Front shell of a swinging touch screen on a portable instrument; 3,000 a year. Datum: hinge axis, x across from the middle, y up, z out of the glass.

- Touch panel: glass 105.5 x 67.2 x 1.2 mm, centre y -49.7; body behind it 101.5 x 63.2, total depth 4.6; glued in. Its lead, 2.2 thick, leaves backwards at x 0, y -24.5, and goes out through the shaft of the hinge at +x.
- Two friction hinges, 0.15 N·m each: barrels 6 x 6 mm, x 10.1 to 20.7 either side, centred on the axis, clamped between this shell and the back shell. Shafts 4 mm with a 2.8 bore, pointing outwards.
- Back shell: meets at z 0; 2.2 mm tapping screws at x ±55.3, y -80 and -40, and x ±18, y -9.
- Case: a notch 46.6 wide ends 7.8 behind the axis and stops the upright screen. Outside the notch, stay below y -8.3 when folded down, at least 11.6 from the axis as it swings, above y -88 and within 120 wide.
- Name plate: on the front, in a seat 24.6 x 12.4 and 0.3 deep, centred on x 0, y -12.4 to 0.
- Finger pressure; 0.76 m falls; -10 to 50 °C.

The panel sets the shape: a flush recess with 0.25 mm round the glass, a 1.65 mm ledge under its edge, and a tray behind with a 1.6 mm floor. The panel's body clears that floor by 0.2 mm, so a finger's push goes into the ledge.

The gap round the glass is there for the cold. PC-ABS shrinks by about 0.00006 per kelvin more than glass, so from 20 to -10 °C the recess closes by 105.5 x 30 x 0.00006 = 0.19 mm. With 0.1 mm all round, that would take nearly all of the 0.2 mm there and leave nothing for the tolerances of mould and glass, so the shell could pinch the glass. With 0.25 mm all round, 0.5 - 0.19 = 0.31 mm is left for them.

I mould it in PC-ABS, which takes knocks, and paint it silver. The shell is 119 x 73 mm, or 91.6 mm high with its neck, and 7.8 mm deep. It is cored from behind round the tray's sides and foot, leaving 1.8 mm outer walls, so that these don't sink under the paint.

Two more places would sink if they were solid: the bar along the tray's top edge, 4.2 mm thick, and the 4.8 mm in front of each hinge barrel. So the bar has a groove from behind, from y -16 to -14.8 and up to z 5.2, broken only by the ribs to the neck; that leaves 1.5 mm on either side. Each barrel's seat has a pocket 5 mm wide in its floor, also up to z 5.2, crossed only by two 1.5 mm ribs. The pocket in the middle of the neck goes up to z 5.2 too, which leaves a front 2.3 mm thick behind the name plate.

The hinge torque enters through a neck 45.6 mm wide, which fits the notch. Four ribs tie the neck to the tray. Half of each barrel's seat is in this shell, 0.02 mm shallow. That alone is too little to clamp the barrel: a mould holds such a depth to about ±0.05 mm, so the two halves could leave the barrel 0.06 mm loose. The two ribs across each seat therefore end in pointed crests at z 2.85, which the screws crush. With both halves 0.05 mm too deep, the crests still squeeze the barrel by 0.15 + 0.02 - 0.1 = 0.07 mm. The neck's front top edge is rounded to 5 mm, which keeps it within about 7.8 mm of the axis as it swings. A slot in the tray passes the lead.

The model, in CadQuery:

```python
"""Screen bezel."""

import cadquery as cq

DRAFT = 1
PLAY = 0.1
PILOT = 1.8
SCREEN_X = 59.5
SCREEN_Y = (-86.3, -13.3)
NECK_X = 22.8
NECK_Y = 5.3
FACE_Z = 7.8
GLASS, GLASS_Y = (105.5, 67.2), -49.7
GLASS_GAP = 0.25  # all round; at -10 C the recess is 0.19 tighter across the glass
SCREEN_SCREWS = [(s * x, y) for s in (-1, 1) for x, y in ((55.3, -80), (55.3, -40), (18, -9))]
BARREL_X = (10, 20.8)
TRAY_Z = (1.4, 3)
CASE_T = 1.8


def whole(half):
    """An outline from its right half."""
    return half + [(-x, y) for x, y in reversed(half)] + half[:1]


def block(x0, x1, y0, y1, a, b, draft=0):
    """A rectangle drawn at height a and extruded to b, narrowing by draft."""
    return (
        cq.Workplane("XY", origin=(0, 0, a))
        .moveTo((x0 + x1) / 2, (y0 + y1) / 2)
        .rect(x1 - x0, y1 - y0)
        .extrude(b - a, taper=draft)
    )


def blend(part, *places, r):
    """Rounds the inside corners that lie nearest to these places."""
    edges = [part.edges(cq.selectors.NearestToPointSelector(at)).val() for at in places]
    return part.newObject(edges).fillet(r)


def pair(shape):
    return shape.mirror("YZ", union=True)


def screen_outline(by=0, neck=NECK_Y):
    half = [
        (SCREEN_X - by, SCREEN_Y[0] + by),
        (SCREEN_X - by, SCREEN_Y[1] - by),
        (NECK_X - by, SCREEN_Y[1] - by),
        (NECK_X - by, neck),
    ]
    return cq.Sketch().polygon(whole(half)).vertices(">X or <X").fillet(5 - by)


w, h = GLASS[0] / 2 + PLAY, GLASS[1] / 2 + PLAY

body = cq.Workplane("XY").placeSketch(screen_outline()).extrude(FACE_Z - 1, taper=DRAFT)
rim = cq.Workplane("XY", origin=(0, 0, FACE_Z - 1)).placeSketch(screen_outline(0.12)).extrude(1, taper=45)
side = (
    cq.Sketch()
    .polygon([(-90, 0), (NECK_Y, 0), (NECK_Y - 0.15, FACE_Z), (-90, FACE_Z), (-90, 0)])
    .vertices(">XY")
    .fillet(5)
)
body = body.union(rim).intersect(
    cq.Workplane("YZ", origin=(-60, 0, 0)).placeSketch(side).extrude(120)
)

# Cored from behind round the panel's tray, which ribs tie to the neck
core = cq.Workplane("XY").placeSketch(screen_outline(1.8, -4.5)).extrude(FACE_Z - 2.6, taper=DRAFT)
core = core.cut(block(-w, w, GLASS_Y - h, SCREEN_Y[1], FACE_Z - 2.6, TRAY_Z[0], DRAFT))
# Groove in the bar along the tray's top edge
core = core.union(block(1.5 - w, w - 1.5, GLASS_Y + h, SCREEN_Y[1] - 1.5, 0, FACE_Z - 2.6, DRAFT))
for x in (9.4, NECK_X - 1):
    core = core.cut(pair(block(x - 0.9, x + 0.9, -40, -4, FACE_Z - 2.6, 0, DRAFT)))
body = body.cut(core)
body = body.cut(block(-8.5, 8.5, -6, 2.5, 0, FACE_Z - 2.6, DRAFT))

u, v = GLASS[0] / 2 + GLASS_GAP, GLASS[1] / 2 + GLASS_GAP
body = body.cut(block(-u, u, GLASS_Y - v, GLASS_Y + v, FACE_Z - 1.2, FACE_Z))
room = block(1.5 - w, w - 1.5, GLASS_Y - h + 1.5, GLASS_Y + h - 1.5, FACE_Z - 1.2, TRAY_Z[1], DRAFT)
body = body.cut(room.faces("<Z").edges().fillet((TRAY_Z[1] - TRAY_Z[0]) / 2))
body = body.cut(block(-4, 4, -27, -22, *TRAY_Z).edges("|Z").fillet(2))  # panel's lead
body = body.cut(
    block(-12.3, 12.3, -12.4, 0, FACE_Z - 0.3, FACE_Z).edges("|Z").fillet(1.5)
)  # seat of the name plate

# Hinge seats, each with a pocket in its floor and two ribs, whose pointed crests the screws crush
seat = block(*BARREL_X, -3.05, 3.05, -2.98, 2.98)
seat = seat.union(
    block(BARREL_X[0] + PLAY, BARREL_X[1] - PLAY, -2.5, 2.5, 2, FACE_Z - 2.6, DRAFT)
)
for x in (13, 17.8):
    rib = [(x - 0.8, FACE_Z), (x - 0.75, 4), (x, 2.85), (x + 0.75, 4), (x + 0.8, FACE_Z)]
    seat = seat.cut(cq.Workplane("XZ", origin=(0, 4, 0)).polyline(rib).close().extrude(8))
body = body.cut(pair(seat))
body = body.cut(
    cq.Workplane("YZ", origin=(-NECK_X - 1, 0, 0)).circle(4.4 / 2).extrude(2 * (NECK_X + 1))
)

for x, y in SCREEN_SCREWS[3:]:
    body = body.union(pair(block(x - 3, x + 3.6, y - 2.3, y + 2.3, FACE_Z - 2.6, 0, DRAFT)))
body = blend(
    body,
    *[(s * x, y, FACE_Z - 2.6) for s in (-1, 1) for x in (w, SCREEN_X - 1.8) for y in (-60, -28)],
    r=CASE_T / 2,
)
body = blend(
    body,
    *[(0, y, FACE_Z - 2.6) for y in (GLASS_Y - h, SCREEN_Y[0] + 1.8)],
    r=CASE_T / 4,
)
body = body.cut(
    cq.Workplane("XY").pushPoints(SCREEN_SCREWS).circle(PILOT / 2).extrude(5.9, taper=0.6)
)

result = body
```
